- Closes the oil-filled gear room in a robot's wrist, and lets a fitter see the oil level.
- Datum: the joint plane, where the gear's axis crosses it; z points out of the housing, and x toward the edge where the gear stands out furthest. The plane leans 12° to the gear's flat back.
- The housing has a 111 mm opening. Around it are eight M4 holes: five at 64.5 mm radius, at −68, −28, 6, 42 and 95°, and three at (−70, 10), (−70, −12) and (−39, −53.5).
- A turning gear, 90 mm across, stands out of the joint: 3 mm at one edge of its back and 22 mm at the other.
- Takes a push-in oil glass of 20 mm, 4.5 mm thick, in a rubber jacket.
- The wrist is pushed into cramped machines and gets knocked.
- 1,500 a year.

The lid has to hold oil, follow a gear that leans out of the joint, and take knocks. A flat plate cannot do that, and bent sheet would need welding to be tight. I sand-cast it in A356, like a shallow bowl. Its room opens toward the joint with 12° of draft, so it leaves the sand without a core.

The inside of the roof lies parallel to the gear's back, 1 mm off it, so the lid stands out no further than it must. Outside the glass's seat, the roof is 4 mm thick at its thinnest.

All eight screw heads bear on 4 mm of metal in counterbores. Six lie below the surface, where they cannot catch; the two at the low edge stand about 1 mm proud. Between the oil room and the holes on the 64.5 mm radius, more than 5 mm of milled face is left for sealant. The heavy corners of the rim get chills in the mould, so that they freeze sound. A raised boss takes the glass in a bored seat. If this seat ran straight through the roof, only the grip of the rubber would keep a knock from driving the glass into the turning gear, 1 mm behind the roof. So the 20 mm seat stops 4.5 mm down on a ledge, with a 15 mm hole on through the roof, and the glass stays 2.5 mm off the gear. The boss rises to 19.5 mm above the joint, which leaves the ledge 1.5 mm thick at its thinnest; with the boss at 18 mm, it would run out to nothing there. The seat's mouth is chamfered 0.5 mm, measured from the boss's top as cast: a chamfer set too high falls in the air, and leaves a sharp edge that can cut the rubber.

The part in build123d (millimetres):

```python
"""Wrist cover."""

import math
from collections import namedtuple
from functools import cache
from build123d import *

X, Y, Z = Vector(1, 0, 0), Vector(0, 1, 0), Vector(0, 0, 1)
Bore = namedtuple("Bore", "at way d depth kind sink sink_d fine", defaults=("drill", 0, 0, 0))
PITCH = {2: 0.4, 3: 0.5, 4: 0.7, 5: 0.8, 6: 1, 8: 1.25, 10: 1.5, 12: 1.75, 16: 2, 20: 1.5}
CLEARANCE = {2: 2.4, 3: 3.4, 4: 4.5, 5: 5.5, 6: 6.6, 8: 9, 10: 11, 16: 17.5}


def sin(angle):
    return math.sin(math.radians(angle))


def cos(angle):
    return math.cos(math.radians(angle))


def tan(angle):
    return math.tan(math.radians(angle))


def spot(axis, level, u, v):
    """The point (u, v) of the plane across an axis, the other two coordinates in their natural order."""
    return Vector({"x": (level, u, v), "y": (u, level, v), "z": (u, v, level)}[axis])


def on(axis, level, points):
    return [spot(axis, level, *p) for p in points]


def polar(radius, angles, centre=(0, 0)):
    return [(centre[0] + radius * cos(a), centre[1] + radius * sin(a)) for a in angles]


def oblong(u0, u1, v0, v1, r=0):
    return [(u0, v0, r), (u1, v0, r), (u1, v1, r), (u0, v1, r)]


def square(side, r=0, centre=(0, 0)):
    return oblong(centre[0] - side / 2, centre[0] + side / 2, centre[1] - side / 2, centre[1] + side / 2, r)


def neighbours(corners):
    points = [Vector(*c[:2]) for c in corners]
    for k, (here, corner) in enumerate(zip(points, corners)):
        yield here, (points[k - 1] - here).normalized(), (points[(k + 1) % len(points)] - here).normalized(), (*corner, 0)[2]


def inset(corners, by):
    """The same outline, further in."""
    hand = math.copysign(1, sum(a[0] * b[1] - a[1] * b[0] for a, b in zip(corners, corners[1:] + corners[:1])))
    moved = []
    for here, back, ahead, r in neighbours(corners):
        bend = ahead.cross(back).Z * hand
        p = here + (back + ahead) * (by / bend)
        moved.append((p.X, p.Y, max(r - math.copysign(1, bend) * by, 0.4) if r else 0))
    return moved


def tap_pitch(bore):
    return bore.fine or PITCH[bore.d]


def seat(at, way, d, depth):
    """A bored fit with a lead-in chamfer."""
    return Bore([Vector(at)], way, d, depth, "seat")


DRAFT = 1.5
LEAD_IN = 0.5
REAMER_LEAD = 0.7
THIN_GROOVE = (1.4, 2.5)
WRIST_R = 70
WRIST_ROOM = 111
WRIST_CORNERS = (-68, -28, 6, 42, 95)
WRIST_HEAD = [*[(*p, 9) for p in polar(WRIST_R, WRIST_CORNERS)], (-44, 52, 9), (-42, -58, 9)]
SEAM_TILT, SEAM_Y, WRIST_OUTER, WRIST_COVER_WALL = 12, -72, -90, 4
WRIST_COVER = [*WRIST_HEAD[:-1], (-78, 20, 9), (-78, -22, 9), WRIST_HEAD[-1]]
WRIST_COVER_SCREWS, SIGHT_GLASS = [*polar(WRIST_R - 5.5, WRIST_CORNERS), (-70, 10), (-70, -12), (-39, -53.5)], (-14, 28)
GLASS_FACE, GLASS_T = 19.5, 4.5  # the top of the glass's boss, above the joint, and the glass's thickness
WRIST_COVER_HOLES = {
    "screws": Bore(on("z", 32, WRIST_COVER_SCREWS), Z, CLEARANCE[4], 32, "drill", 28, 11),
    "sight glass": seat((*SIGHT_GLASS, GLASS_FACE), Z, 20, GLASS_T),  # its ledge keeps a knocked glass off the gear
    "sight hole": Bore(on("z", GLASS_FACE - GLASS_T, [SIGHT_GLASS]), Z, 15, 7),
}


def facing(at, way, turn=0):
    """A place whose z points along way, turned about it."""
    return Plane(at, x_dir=Y if abs(way.X) > 0.9 else X - way * way.X, z_dir=way).location * Rot(0, 0, turn)


def outline(axis, level, corners):
    """A sketch of lines with rounded corners, across an axis."""
    runs = []
    for here, back, ahead, r in neighbours(corners):
        half = math.acos(max(-1, min(1, back.dot(ahead)))) / 2
        run = [here + back * (r / math.tan(half)), here + (back + ahead).normalized() * (r / math.sin(half) - r), here + ahead * (r / math.tan(half))] if r else [here]
        runs.append([spot(axis, level, p.X, p.Y) for p in run])
    edges = []
    for run, following in zip(runs, runs[1:] + runs[:1]):
        if len(run) == 3:
            edges.append(Edge.make_three_point_arc(*run))
        edges.append(Edge.make_line(run[-1], following[0]))
    return Face(Wire(edges))


def prism(axis, start, end, corners, mode=Mode.ADD):
    return extrude(outline(axis, start, corners), end - start, dir=spot(axis, 1, 0, 0), mode=mode)


def spun(axis, centre, corners, mode=Mode.ADD):
    """Revolves (radius, level) corners about an axis through centre."""
    at = spot(axis, 0, *centre)
    section = outline("y", 0, corners) if axis == "z" else outline("z", 0, corners if axis == "y" else [(c[1], c[0], *c[2:]) for c in corners])
    return revolve(section.moved(Location(at)), Axis(at, spot(axis, 1, 0, 0)), mode=mode)


def taper(axis, centre, d, widest, end, draft=DRAFT, edge=0, mode=Mode.ADD):
    """A drafted boss or hollow."""
    return spun(axis, centre, [(0, widest), (d / 2, widest), (d / 2 - abs(end - widest) * tan(draft), end, edge), (0, end)], mode)


def pilot_drill(bore):
    """Diameter and full depth of the drill that goes before a tap or reamer."""
    if bore.kind == "tap":
        return round(bore.d - tap_pitch(bore) + 0.001, 1), bore.depth + 2 * tap_pitch(bore)
    return round(bore.d - (0.5 if bore.d > 13 else 0.2), 1), bore.depth + REAMER_LEAD


def bores(*groups):
    holes = []
    for bore in groups:
        r = bore.d / 2
        mouth = [(bore.sink_d / 2, 0), (bore.sink_d / 2, -bore.sink), (r, -bore.sink)] if bore.sink else [(r + LEAD_IN, 0), (r, -LEAD_IN)] if bore.kind == "seat" else [(r, 0)]
        end = [(0, -bore.depth - (r / tan(59) if bore.kind == "pointed" else 0))]
        if bore.kind in ("tap", "ream"):
            d, depth = pilot_drill(bore)
            end = [(d / 2, -bore.depth), (d / 2, -depth), (0, -depth - d / 2 / tan(59))]
        section = oblong(r - THIN_GROOVE[1] / 2, r + THIN_GROOVE[1] / 2, -bore.depth, 0) if bore.kind == "groove" else [(0, 0), *mouth, (r, -bore.depth), *end]
        tool = Solid.revolve(outline("y", 0, section), 360, Axis.Z)
        holes += [tool.moved(facing(p, bore.way)) for p in bore.at]
    add(holes, mode=Mode.SUBTRACT)


def face_off(axis, level, side):
    """Takes away what stands beyond a machined face."""
    prism(axis, level, level + side * 30, square(1600), Mode.SUBTRACT)


def cover_height(x, y):
    """How far a plane at y stands over the joint plane at x; this y runs along the gear's axis into the housing, and is not the part's own y."""
    return (SEAM_Y - y) / cos(SEAM_TILT) + x * tan(SEAM_TILT)


@cache
def wrist_cover_casting():
    with BuildPart() as casting:
        loft([outline("z", z, inset(WRIST_COVER, by)) for z, by in ((-1.5, 0), (4.5, 0.3), (34, 8.5))], ruled=True)
        prism("y", -80, 80, [(-90, 4), (-30, cover_height(-30, WRIST_OUTER - 1)), (80, cover_height(80, WRIST_OUTER)), (80, 40), (-90, 40)], Mode.SUBTRACT)
        taper("z", SIGHT_GLASS, 30, 12, GLASS_FACE, 10, 1)
    return casting.part


@cache
def wrist_cover_room():
    with BuildPart() as room:
        taper("z", (0, 0), WRIST_ROOM + 3, -1.5, 28, SEAM_TILT)
        prism("y", -80, 80, [*[(x, cover_height(x, WRIST_OUTER + WRIST_COVER_WALL)) for x in (-60, 60)], (60, 40), (-60, 40)], Mode.SUBTRACT)
    return room.part


with BuildPart() as cover:
    add(wrist_cover_casting())
    add(wrist_cover_room(), mode=Mode.SUBTRACT)
    face_off("z", 0, -1)
    bores(*WRIST_COVER_HOLES.values())

result = cover.part
```
